- One of two plates, front and back, that clamp both hip arms of a walking robot to its central pelvis block.
- Datum: centre of the block; x sideways, y back, z up, mm. Front plate described; the same part, turned half round, should fit the back.
- Block: x ±29, front face at y −24, four M5 threads at x ±12, z ±12.
- Arms: start at x ±29, with their faces also at y −24 and flat out to x ±80; z −20 to 19. Each has eight M4 threads on Ø30 about x ±50, z 0.
- At the back the waist hub overhangs from z 20 up.
- Load: standing on one leg bends the joint by up to about 490 Nm (estimate), shared by both plates.
- Each leg must be removable as a whole.
- 20 a year; dry indoor use.

The arms only butt against the block, so the plates carry the bending across both joints. I mill them from 7075.

Height is what counts in bending, and the waist hub limits it. I take 39 mm, up to z 19.5, and 8 mm of thickness. The weakest section that carries the full moment is through the M5 counterbores at x ±12. If all 490 Nm bent the plates in their plane, two plates with a section modulus of about 1,080 mm³ each would see some 230 MPa, under half of what 7075-T6 yields at.

Twelve M4 screws hold the arms and four M5 the block. The heads are sunk, with 3.5 mm of metal under the M4 and 3 mm under the M5. A Ø13 hole inside each ring of screws takes out metal near mid-height, where it does little.

Screws alone wouldn't hold the full load by friction. Even with all eight M4 in each arm, each plate's 245 Nm would put 3.6 kN on each M5 and 2.0 kN on each M4; class 12.9 screws, tightened to some 12 and 7 kN, grip with only about 1.8 and 1.1 kN at a friction of 0.15, so the joints could slip at about half the load. So each plate has six hardened Ø6 x 16 dowels, 8 mm deep in the plate and 8 mm in its neighbour: two into the block at x 0, z ±13, and two into each arm at x ±35 and ±65, in place of the M4 screws at z 0. They carry at most 9.4 kN each, some 330 MPa in shear, and press on their holes with some 200 MPa, which 7075-T6 bears. At x 0 their holes leave a section modulus of about 1,180 mm³, so the section at x ±12 stays the weakest.

The dowels are pressed into block and arms and slide in the plate. I ask the designers of the block and the arms for the Ø6 press-fit holes, 9 mm deep, front and back; in the arms they take the place of the M4 threads at z 0.

The hole pattern is symmetrical left to right, so one part serves front and back. With one plate off and the leg's six screws in the other taken out, the leg draws 8 mm toward the open side, until its dowels are out of the plate that stays, and comes away complete.

The part in CadQuery (millimetres):

```python
"""Pelvis plate, the front one; the block's centre, the brief's datum, is at z = 256 here."""

import math
import cadquery as cq

ARM_HALF, PELVIS_PLATE_T, PELVIS_Z, PELVIS_HALF, PELVIS_BOLTS_X = 24, 8, 256, 20, 50
PELVIS_DOWEL, DOWEL_PLAY = 6, 0.02  # the dowels are pressed into block and arms, and slide in the plate

# Points are (x, z) from the block's centre
PELVIS_BOLTS = [(-PELVIS_BOLTS_X, 0), (PELVIS_BOLTS_X, 0)]
PELVIS_DOWELS = [(0, -13), (0, 13)] + [(x + dx, 0) for x, _ in PELVIS_BOLTS for dx in (-15, 15)]  # they take the bending
PELVIS_CAGE_POINTS = [
    (x + 15 * math.cos(math.radians(angle)), 15 * math.sin(math.radians(angle)))
    for x, _ in PELVIS_BOLTS
    for angle in (45, 90, 135, 225, 270, 315)
]  # dowels take the two places at mid-height

plate = (
    cq.Workplane("XZ", origin=(0, -ARM_HALF, PELVIS_Z))
    .rect(2 * 73, 2 * PELVIS_HALF - 1)
    .extrude(PELVIS_PLATE_T)
    .edges("|Y").edges("<Z").fillet(19)
    .edges("|Y").edges(">Z").fillet(10)
    .faces("<Y").edges().chamfer(0.6)
)

result = (
    plate.faces("<Y").workplane(origin=(0, 0, PELVIS_Z))
    .pushPoints(PELVIS_BOLTS).hole(13)
    .pushPoints(PELVIS_DOWELS).hole(PELVIS_DOWEL + DOWEL_PLAY)
    .pushPoints(PELVIS_CAGE_POINTS).cboreHole(4.5, 7.6, PELVIS_PLATE_T - 3.5)  # M4
    .rarray(24, 24, 2, 2).cboreHole(5.5, 9.1, PELVIS_PLATE_T - 3)  # M5, into the block
)
```
